This is the driven link of a right leg on a walking robot: a servo turns it to raise the foot. Datum: the lift axis, which runs along y; x along the link.

- The servo's output horn faces y +15.1, with four M2 threads on a 12 mm circle. Its idler horn faces y −15.1 and gets a separate 3 mm plate, which must be joined to this link at x 17.4.
- Between the horns, the frame round the servo reaches 14 mm from the axis on the outboard side. Two posts stand on it from 13.8 mm above the axis, their outer faces level with the axis.
- At x 42 the shank pivots on an M3 screw, in a stack 20 mm wide: two bearings, 8 mm together, and steel spacers 4.5 mm outside. The shank is 6 mm thick, with a rib 10 mm wide along its outboard edge, 7.4 to 11 mm outboard of the pivot, and a round socket 18.6 mm across from 20.5 mm below the pivot. The socket is centred 1 mm outboard, and a cone leads into it from 12.5 mm below the pivot. Above and below the pivot the shank's web reaches 4.5 mm inboard.
- A second link, pivoted to the shank 28 mm higher, holds the shank 5.5° from upright, foot outward, at every lift.

The link runs from 40° below level to 55° above, plus 5° each way. The servo stalls at 0.64 N m. Six a year.

The link has to straddle the servo, yet the servo must go in first. It therefore has one arm, on the driven horn, and a crossbar to which the idler's plate is screwed afterwards.

The full 0.64 N m passes through that arm. At 3 × 17.4 mm, less two screw holes, it bends with about 5 MPa. Four screws on the 12 mm circle take 27 N each.

The crossbar is hollowed to a 14.8 mm radius, 0.8 mm clear of the frame. The boss of the plate's screw stands into that hollow, to 14.15 mm from the axis; but only the frame's top reaches 14 mm, and at 60° of lift the boss is still 3 mm short of it. A further relief clears the posts at 60° of lift. From the crossbar the shape narrows to an 11 mm neck, then opens into a 20 mm fork with an 11.2 mm throat, 0.6 mm clear of the shank's rib on each side. Throat and neck are cut back for the shank and its socket, 5° past the limits. The lugs are reamed in line for the spacers.

It is filament-printed in ABS, lying flat with the layers along the link.

CAD program (build123d, mm):

```python
"""Lower link."""

import math
from build123d import *

M2_CLOSE = 2.2
M3_PILOT = 2.3
LEAD_IN = 0.3
SERVO_H = 25
HORN_T = 2.4
HORN_PCD = 12
HORN_FACE = SERVO_H / 2 + 0.2 + HORN_T  # the idler horn floats on its pin, and takes up the tolerance of a printed span
POST_X = 18.5
POST_W = 5.4
LINK_GAP = 28
LINK_L = 42
SPLAY = 5.5
LIFT_LOW = -40
LIFT_HIGH = 55
OVERRUN = 5  # the links are relieved so far past both limits, for horn play, print tolerance and overshoot
LOWER_X = POST_X + LINK_GAP * math.sin(math.radians(SPLAY))
CABLE_HOLE = 5.4
ARM_T, ARM_R, ARM_END = 3, 8.7, 21.5
BAR_FROM, BAR_R, BAR_SCREW_X = 12.8, 14.8, 17.4
LINK_H = 12.6
NECK_W = 11
NECK_BLEND = 4
FLARE_FROM = 26.5
FLARE_TO = 32.5
FORK_W, FORK_GAP, FORK_FROM, FORK_END = 20, 11.2, 31, 51.5
SPACER_SEAT = 4.45
BEARING_W = 4
BEARING_FLANGE_T = 0.9
EYE_T = 2 * (BEARING_W - BEARING_FLANGE_T) - 0.2  # thin by a print's tolerance, so that the inner rings always meet
SHANK_BOTTOM = -36
SHANK_IN = -4.5
FOOT_X, SOCKET_R, SOCKET_TOP, CONE_TOP, CONE_R = 1, 9.3, -20.5, -12.5, 3
UP = (Align.CENTER, Align.CENTER, Align.MIN)
DOWN = (Align.CENTER, Align.CENTER, Align.MAX)


def along(origin, way, x_dir=None):
    """The place at origin whose z points that way."""
    return Plane(origin, x_dir=x_dir, z_dir=way).location


def block(x, y, z):
    """A box between limits; a single number is a width about the middle."""
    x, y, z = (sorted(v) if isinstance(v, tuple) else (-v / 2, v / 2) for v in (x, y, z))
    return Solid.make_box(x[1] - x[0], y[1] - y[0], z[1] - z[0], Plane((x[0], y[0], z[0])))


def round_bar(d, start, way, length):
    """A cylinder from start, for pegs and holes."""
    return Solid.make_cylinder(d / 2, length, Plane(start, z_dir=way))


def bore(d, start, way, length):
    """A through hole with a lead-in at each end."""
    r = d / 2
    section = [(0, 0), (r + LEAD_IN, 0), (r, LEAD_IN), (r, length - LEAD_IN), (r + LEAD_IN, length), (0, length)]
    return along(start, way) * Solid.revolve(Face(Wire.make_polygon([(x, 0, z) for x, z in section])), 360, Axis.Z)


def fork(start):
    """A link's neck, flare and fork from start outward, with the seats of its pivot's spacers."""
    with BuildPart(mode=Mode.PRIVATE) as link:
        with BuildSketch() as plan:
            half = [(start, NECK_W / 2), (FLARE_FROM, NECK_W / 2), (FLARE_TO, FORK_W / 2), (FORK_END, FORK_W / 2), (FORK_END, FORK_GAP / 2), (FORK_FROM, FORK_GAP / 2)]
            Polygon(*[(x, -y) for x, y in half], *half[::-1], align=None)
            fillet(plan.vertices().filter_by_position(Axis.X, FLARE_FROM - 0.1, FLARE_FROM + 0.1), 5)
            fillet(plan.vertices().filter_by_position(Axis.X, FLARE_TO - 0.1, FLARE_TO + 0.1), 1.6)
            fillet(plan.vertices().filter_by_position(Axis.X, FORK_FROM - 0.1, FORK_FROM + 0.1), 1)
            fillet(plan.vertices().group_by(Axis.X)[0], 2.2)
            fillet(plan.vertices().group_by(Axis.X)[-1], 1.3)
        extrude(amount=LINK_H / 2, both=True)
        fillet(link.edges().group_by(Axis.Z)[0] + link.edges().group_by(Axis.Z)[-1], 1.1)
        add(bore(SPACER_SEAT, (LINK_L, -FORK_W / 2, 0), (0, 1, 0), FORK_W), mode=Mode.SUBTRACT)
    return link.part


def shank_on_link(lift):
    """The shank's place, seen from a link that stands at that angle."""
    return Pos(LINK_L, 0, 0) * Rot(0, lift - SPLAY, 0)


def shank_room(lift, reach):
    """What the shank's web, from a pivot as far as reach, takes from the throat of a link's fork at that angle."""
    with BuildPart(mode=Mode.PRIVATE) as room:
        with Locations(shank_on_link(lift)):
            add(block((SHANK_IN - 0.6, 0), EYE_T + 1.2, (reach, 0)))
    return room.part


def arm_outline():
    """The side of the lower link, from the horn to the crossbar."""
    with BuildSketch(mode=Mode.PRIVATE) as arm:
        Circle(ARM_R)
        with Locations((ARM_END / 2, 0)):
            Rectangle(ARM_END, 2 * ARM_R)
        Circle(CABLE_HOLE / 2, mode=Mode.SUBTRACT)
        with PolarLocations(HORN_PCD / 2, 4, 45):
            Circle(M2_CLOSE / 2, mode=Mode.SUBTRACT)
    return arm.sketch


at_full_lift = Rot(0, LIFT_HIGH + OVERRUN, 0)
with BuildPart() as link:
    with BuildSketch(Plane.XZ):  # crossbar, hollowed to pass round the servo and its frame
        with Locations(((BAR_FROM + ARM_END) / 2, 0)):
            Rectangle(ARM_END - BAR_FROM, 2 * ARM_R)
        Circle(BAR_R, mode=Mode.SUBTRACT)
    extrude(amount=HORN_FACE, both=True)
    with Locations(at_full_lift):  # relief for the posts
        add(block((-BAR_R, POST_X + POST_W / 2 - LOWER_X + 0.5), 2 * HORN_FACE, (0, 2 * BAR_R)), mode=Mode.SUBTRACT)
    extrude(Plane.XZ.offset(-HORN_FACE) * arm_outline(), amount=ARM_T, dir=(0, 1, 0))
    with BuildSketch(Plane.YZ.offset(ARM_END)):  # hollow blend from the crossbar into the neck
        RectangleRounded(NECK_W + 2 * NECK_BLEND, 2 * ARM_R - 1, 4)
    with BuildSketch(Plane.YZ.offset(ARM_END + NECK_BLEND / 2)):
        RectangleRounded(NECK_W + NECK_BLEND / 2, LINK_H + 1, 2.5)
    with BuildSketch(Plane.YZ.offset(FLARE_FROM)):
        RectangleRounded(NECK_W - 0.4, LINK_H - 0.4, 1.5)
    loft()
    add(fork(ARM_END - 3.5))
    add([shank_room(LIFT_HIGH + OVERRUN, SOCKET_TOP), shank_room(LIFT_LOW - OVERRUN, LINK_GAP)], mode=Mode.SUBTRACT)
    with Locations(shank_on_link(LIFT_HIGH + OVERRUN) * Pos(FOOT_X, 0, SOCKET_TOP + 0.3)):  # relief for the shank's socket
        Cylinder(SOCKET_R + 0.6, SOCKET_TOP - SHANK_BOTTOM, align=DOWN, mode=Mode.SUBTRACT)
        Cone(SOCKET_R + 0.6, CONE_R + 0.6, CONE_TOP - SOCKET_TOP, align=UP, mode=Mode.SUBTRACT)
    add(round_bar(M3_PILOT + 4.2, (BAR_SCREW_X, -HORN_FACE, 0), (0, 1, 0), 9))  # boss of the idler plate's screw
    add(round_bar(M3_PILOT, (BAR_SCREW_X, -HORN_FACE, 0), (0, 1, 0), 9), mode=Mode.SUBTRACT)

result = link.part
```
